Between two robots in a cleanroom, a 200 mm silicon wafer of 53 g is set down on four pins that touch only its back, and no metal may touch it. Each pin stands in a 4 mm reamed hole through a 3 mm stainless plate and holds the wafer's underside 48 mm above the plate's top; the four axes form a rectangle of 80 x 76 mm about the wafer's middle, and a 44 mm wide hand rises along the centre line between the two rows, which are 76 mm apart, while a fork's tines pass 64 mm to each side of that line. If the wafer rocks on two pins, each carries 0.053 x 9.81 / 2 = 0.26 N, and 240 pins are needed a year.

A small round post that touches a wafer is best turned from PEEK bar: it keeps metal off the silicon, and a lathe makes all its faces about one axis.

The foot is 4.04 mm across and 3 mm long. It presses into the 4 mm hole with 0.04 mm of interference and ends flush with the plate's underside, so no screw or glue is needed near the wafer. Above it the body is 7 mm across. The shoulder where the two meet sits on the plate, so the turned length of 48 mm alone sets the wafer's height above the plate.

The last 4 mm taper to a flat of 3 mm, which keeps the contact with the wafer's back small. At 7 mm across, the body leaves 38 - 3.5 - 22 = 12.5 mm to the hand and 64 - 38 - 3.5 = 22.5 mm to the fork. The foot's end and the shoulder's rim have 0.3 mm chamfers.

CAD program (OpenSCAD, mm):

```openscad
// Handover pin.

$fn = 96;

PASS_Z = 1060; // a wafer's underside where it is handed over
PLATE = 3;
PIN_SEAT_Z = 1012;

high = PASS_Z - PIN_SEAT_Z;
edge = 0.3; // chamfer on the square outside corners
spigot_r = 4.04 / 2;
pin_r = 7 / 2;
tip_r = 3 / 2;

rotate_extrude()
    polygon([
        [0, -PLATE],
        [spigot_r - edge, -PLATE],
        [spigot_r, -PLATE + edge],
        [spigot_r, 0],
        [pin_r - edge, 0],
        [pin_r, edge],
        [pin_r, high - 4],
        [tip_r, high],
        [0, high]
    ]);
```
